Lower half of a drone's slide-in battery case, handled by pupils. Millimetres from the seam with the lid; z up, +y is the way in.

- Lid: 37 wide from y 33 back to −38.2, then a grip 40.8 tapering to 38 at y −50.3; top z 13.7 in the bay. Permanently closed.
- Lid's latch: pivots at y −47.7, z 14.45. Stop it at 7°, under a 9 N thumb.
- Contents: two pouch cells, 34 × 53 × 8, stacked from z −5.5, rear at y −29.7; an upright board, 33.6 × 17.7 × 1, at y 27.4, which the cells mustn't push. Its socket, 15 × 4.6, faces forward at z −2.6.
- Bay: rails at x ±12, 1.2 wide, tops z −6.5, on a deck at z −7.9. The mouth is 21.9 high above the deck. Upside down, the pack must not enter.
- Landing: 21 N on the rails.
- Flame-retardant; 20,000 yearly.

Lithium cells call for a flame-retardant case, and pupils for a tough one: PC-ABS V0, injection moulded, with 1 mm walls.

Two runners, 1.2 mm high, hang under the floor at x ±13.5 mm, just outside the rails. Turned over, the pack would stand 1.4 + 13.7 + 6.5 + 1.2 = 22.8 mm above the deck, 0.9 mm too high for the mouth.

A low wall stands 0.2 mm ahead of the lower cell and stops it before it reaches the board. The wall is 3.2 mm high, so the cell's sealed edge passes over it. Ribs form 1.5 mm slots for the board, and the front wall is notched for the socket.

A cross-shaped post rises under the latch. Its top slopes by 7°, so the pressed latch lies flat on it and the thumb's force goes to the floor.

The case is welded ultrasonically, since screws would need room beside the cells. A ridge 0.5 mm wide and 0.35 mm high on the rim melts first. Eight tongues inside the lid keep the halves in line.

The model, in CadQuery:

```python
"""Battery tray."""

import math

import cadquery as cq

RAIL_X = 12
RAIL_W = 1.2
PACK_HALF, PACK_FRONT, PACK_UP, PACK_DOWN, PACK_WALL, PACK_EDGE = 18.5, 33, 13.7, 6.5, 1, 1.7
GRIP_FRONT, GRIP_REAR, GRIP_HALF, GRIP_STEP = -38.2, -50.3, (20.4, 19), 1.2
GRIP_BEVEL = 1.3
RUNNER_H, RUNNER_Y = 1.2, (-36.5, 31)  # upside down they stand 0.9 too high for the bay's mouth
WELD_RIDGE = (0.5, 0.35)  # width and height of the energy director
LATCH_W = 11.6
LATCH_ROOT = -48.4
LATCH_T, LATCH_PIVOT, LATCH_ANGLE = 0.9, LATCH_ROOT + 0.7, 7  # the hook dips 1.65 and needs 0.9
BULKHEAD_Y, CELL_REAR, BAY_PLAY = -31, -29.7, 0.3
CELL = (34, 53, 8)
CELL_STOP_H = 3.2
PACK_BOARD_Y = 27.4
BLADE_Z = -2.6
BLADE_BODY = 15
BOARD_T = 1


def both(points):
    """Points of the right side, with their mirror images."""
    return [(side * x, y) for x, y in points for side in (-1, 1)]


def pads(points, width, length, z=0.0):
    """Equal rectangles, each about one of the points."""
    return cq.Workplane("XY", origin=(0, 0, z)).pushPoints(points).rect(width, length)


def runners(x, ends, width, z):
    """Two strips along y with round ends, one on each side."""
    points = both([(x, sum(ends) / 2)])
    return cq.Workplane("XY", origin=(0, 0, z)).pushPoints(points).slot2D(ends[1] - ends[0], width, 90)


def drafted(outlines, height, taper):
    """Solids with sharp corners that narrow from the outlines by the taper; a negative taper widens them."""
    inset = abs(height) * math.tan(math.radians(taper))
    solids = []
    for outline in outlines.vals():
        end = outline.offset2D(-inset, "intersection")[0].moved(cq.Location((0, 0, height)))
        solids.append(cq.Solid.makeLoft([outline, end], True))
    return cq.Workplane(obj=cq.Compound.makeCompound(solids))


def case_block(height, wall=0.0, rear=GRIP_FRONT - 2):
    """The part of a case half that enters the bay, or a room inside it; a negative height goes down from the seam."""
    front, way = PACK_FRONT - wall, 1 if height > 0 else -1
    outline = pads([(0, (front + rear) / 2)], 2 * (PACK_HALF - wall), front - rear)
    return (
        drafted(outline, height - way * wall, 1)
        .edges()
        .filter(lambda e: abs(e.Center().z) > 1 and e.Center().y > rear + 1)
        .fillet(PACK_EDGE - wall)
    )


def grip_block(height, wall=0.0):
    """The tapered, bevelled end that stands out of the bay."""
    (wide, narrow), way = GRIP_HALF, 1 if height > 0 else -1
    outline = (
        cq.Workplane("XY")
        .polyline([(-narrow, GRIP_REAR), (narrow, GRIP_REAR), (wide, GRIP_FRONT), (-wide, GRIP_FRONT)])
        .close()
    )
    if wall:
        outline = outline.offset2D(-wall, "intersection")
    return (
        drafted(outline, height - way * wall, 1)
        .edges()
        .filter(lambda e: abs(e.Center().z) > 1 and e.Center().y < GRIP_FRONT - wall - 1)
        .chamfer(GRIP_BEVEL - 0.6 * wall)
    )


def case_half(height, grip):
    """Cell room, bulkhead, the well under the latch, the wall that stops its cell short of the pack board, and the ribs that hold that board."""
    way = 1 if height > 0 else -1
    inner = height - way * PACK_WALL
    half = (
        case_block(height)
        .union(grip_block(grip))
        .cut(case_block(height, PACK_WALL, GRIP_FRONT - 3))
        .cut(grip_block(grip, PACK_WALL))
    )
    ribs = drafted(pads([(0, BULKHEAD_Y + 0.6)], 2 * PACK_HALF, PACK_WALL), height, -0.6)
    stop = pads([(0, CELL_REAR + CELL[1] + 0.2 + PACK_WALL / 2)], 2 * PACK_HALF, PACK_WALL, inner - way * CELL_STOP_H)
    ribs = ribs.union(drafted(stop, way * (CELL_STOP_H + PACK_WALL), -0.6))
    for y in (PACK_BOARD_Y - 0.75, PACK_BOARD_Y + BOARD_T + 0.75):
        ribs = ribs.union(drafted(pads(both([(PACK_HALF - 1.4, y)]), 2.4, PACK_WALL), height, -0.6))
    return half.union(ribs.intersect(case_block(height, PACK_WALL / 2)))


def socket_window():
    """The notch in the front wall that the socket looks through."""
    return drafted(pads([(0, PACK_FRONT)], BLADE_BODY + 0.5, 3), BLADE_Z - 2.4, 1)


def weld_ridge():
    """The energy director on the tray's rim, as moulded. The horn bears on the tray's floor, and the ridge melts into the lid's rim."""
    (width, height), (wide, narrow), half = WELD_RIDGE, GRIP_HALF, PACK_WALL / 2
    front, rear = PACK_FRONT - half, GRIP_REAR + half
    runs = [((3, rear), (narrow - GRIP_BEVEL, rear)), ((narrow - half + 0.2, GRIP_REAR + 1.7), (wide - half - 0.1, GRIP_FRONT - 0.9)),
            ((PACK_HALF - half, GRIP_FRONT), (PACK_HALF - half, PACK_FRONT - PACK_EDGE)), ((PACK_HALF - PACK_EDGE, front), (BLADE_BODY / 2 + 1, front))]
    top = width / 2 - height / math.tan(math.radians(60))
    ridge = cq.Workplane("XY")
    for start, end in runs:
        origin = cq.Vector(start[0], start[1], 0)
        way = cq.Vector(end[0], end[1], 0) - origin
        ridge = ridge.union(
            cq.Workplane(cq.Plane(origin, way.cross(cq.Vector(0, 0, -1)), way))
            .polyline([(-width / 2, 0), (width / 2, 0), (top, height), (-top, height)])
            .close()
            .extrude(way.Length)
        )
    return ridge.mirror("YZ", union=True)


tray = case_half(-PACK_DOWN, -PACK_DOWN)

# tongues that stand inside the lid and locate it for the ultrasonic weld
inner = 1.5 * PACK_WALL + 0.1
tongues = [((s * (PACK_HALF - inner), y), PACK_WALL, 1.8, (s, 0)) for s in (-1, 1) for y in (BULKHEAD_Y - 3, PACK_BOARD_Y - 2.7)]
tongues += [((s * 11, y), 4, PACK_WALL, (0, way)) for s in (-1, 1) for y, way in ((PACK_FRONT - inner, 1), (GRIP_REAR + inner, -1))]
room = case_block(-PACK_DOWN, PACK_WALL / 2).union(grip_block(-PACK_DOWN, PACK_WALL / 2))
for (x, y), width, length, (dx, dy) in tongues:
    root = pads([(x + dx / 4, y + dy / 4)], width + abs(dx) / 2, length + abs(dy) / 2)
    tray = tray.union(pads([(x, y)], width, length).extrude(1.4, taper=1))
    tray = tray.union(drafted(root, -PACK_DOWN, -0.6).intersect(room))

tray = tray.cut(socket_window())
tray = tray.union(drafted(runners(RAIL_X + RAIL_W + BAY_PLAY, RUNNER_Y, RAIL_W, -PACK_DOWN), -RUNNER_H, 3))

# the post that the latch is pressed against, its top sloped as the latch then lies
cross = (
    cq.Sketch()
    .rect(LATCH_W - 2, PACK_WALL + 0.3)
    .push([(0, 1.5)])
    .rect(PACK_WALL + 0.3, 6)
    .reset()
    .clean()
)
pivot = cq.Location((0, LATCH_PIVOT, PACK_UP + GRIP_STEP - LATCH_T / 2), (-LATCH_ANGLE, 0, 0))
above = (
    cq.Workplane(cq.Plane(pivot))
    .workplane(offset=LATCH_T / 2 - GRIP_STEP - PACK_WALL)
    .rect(60, 60)
    .extrude(20)
)
post = (
    cq.Workplane("XY", origin=(0, GRIP_FRONT, PACK_WALL / 2 - PACK_DOWN))
    .placeSketch(cross)
    .extrude(PACK_DOWN + PACK_UP, taper=0.6)
    .cut(above)
)
tray = tray.union(post)
tray = tray.union(weld_ridge())

result = tray
```
